Each cylinder of an underwater arm's shoulder drive needs a closure at its outer end, which also lets the oil in and stops the piston.

- Datum: the cylinder's axis and the end face of its tube, which is 38 mm inside and 46 mm outside.
- Four M6 tie rods run past the tube on a 40 mm square and take nuts 10 mm across flats.
- At mid stroke the piston's flat face stands 35.5 mm inside the tube. Its working stroke is 23.6 mm each way, and it must be stopped at 24.2 mm, before the arm meets its hose fittings.
- The oil line ends in an M10 × 1 fitting with an 8 mm stud and its own face seal, on the axis.
- Pressure: 207 bar, with peaks of 230.
- Seawater outside.
- 80 a year.

The stop's position sets the main size: 35.5 − 24.2 leaves a spigot 11.3 mm long, on which the piston lands. Making the stop part of the closure saves a separate piece.

The cap is 6061, milled square and drilled; then the spigot is turned to 37.95 mm, a slip fit in the tube. A groove 3 mm below the flange holds an O-ring of 2 mm cord, which seals on the bore.

The flange is 52 mm square, because the nuts' corners reach 20 + 5.8 = 25.8 mm from the axis. It is 16 mm thick, which holds the 9.5 mm port thread and its core hole. A 4 mm hole carries the oil on through the spigot. The rods pass through 6.6 mm holes, so only the spigot centres the cap. It is anodised 25 µm thick against the sea, which adds at most 0.025 mm to the spigot's diameter and leaves it as much slip. A hard coat of 50 µm would add 0.05 mm and take up all of it.

The part in CadQuery (millimetres):

```python
"""Stop cap."""

from math import radians, tan
import cadquery as cq

LEAN_RANGE = (-30, 90)
LEAN_MID = sum(LEAN_RANGE) / 2
OVERTRAVEL = 1.5  # degrees, at least, from the end of a range to its stop
SLIP = 0.05
LEAD_IN = 0.5
CLEAR = {3: 3.4, 4: 4.5, 5: 5.5, 6: 6.6, 8: 9, 12: 13.5}
SQUEEZED, GROOVE = 0.8, 1.3  # depth and width of an O-ring groove, in cords
PORT_DEPTH = 9.5
MODULE = 3
TEETH = 15
PINION_R = MODULE * TEETH / 2
BORE = 38
PISTON_L = 16
TIE_SQUARE = 40
CAP_SQUARE, CAP_T, CAP_SPIGOT = 52, 16, 6
SHOULDER_CAP, SHOULDER_RACK = 109, 57.5
STOP_SPIGOT = round(SHOULDER_CAP - SHOULDER_RACK - PISTON_L - PINION_R * radians(LEAN_RANGE[1] - LEAN_MID + OVERTRAVEL), 1)  # stops the upper arm short of the hose elbows


def seal_groove(d, bore, at, cord):
    """Corners (radius, height) of an O-ring groove in a shaft d that runs in a bore, from the top down."""
    root = bore / 2 - SQUEEZED * cord
    start, end = at + GROOVE * cord / 2, at - GROOVE * cord / 2
    return [(d / 2, start), (root, start), (root, end), (d / 2, end)]


def port(size, core, pitch=1):
    """A fine-threaded mouth for a fitting or plug, over a deeper core hole with a 140 degree point."""
    thread_r, core_r = size / 2, (size - pitch) / 2
    step, bottom = CAP_T - PORT_DEPTH, CAP_T - core
    return (
        cq.Workplane("XZ")
        .polyline([
            (0, CAP_T),
            (thread_r, CAP_T),
            (thread_r, step),
            (core_r, step),
            (core_r, bottom),
            (0, bottom - core_r / tan(radians(70))),
        ])
        .close()
        .revolve(360, (0, 0), (0, 1))
    )


spigot_r = (BORE - SLIP) / 2

spigot = (
    cq.Workplane("XZ")
    .polyline([
        (0, 0),
        (spigot_r, 0),
        *seal_groove(BORE - SLIP, BORE, -CAP_SPIGOT / 2, 2),
        (spigot_r, -STOP_SPIGOT + LEAD_IN),
        (spigot_r - LEAD_IN, -STOP_SPIGOT),
        (0, -STOP_SPIGOT),
    ])
    .close()
    .revolve(360, (0, 0), (0, 1))
)

result = (
    cq.Workplane("XY")
    .box(CAP_SQUARE, CAP_SQUARE, CAP_T, centered=(True, True, False))
    .edges("|Z")
    .fillet(1.5)
    .union(spigot)
    .cut(port(10, PORT_DEPTH + 1.6))
    .faces(">Z")
    .workplane(origin=(0, 0, CAP_T))
    .hole(4)
    .faces(">Z")
    .workplane(origin=(0, 0, CAP_T))
    .rarray(TIE_SQUARE, TIE_SQUARE, 2, 2)
    .hole(CLEAR[6])
)
```
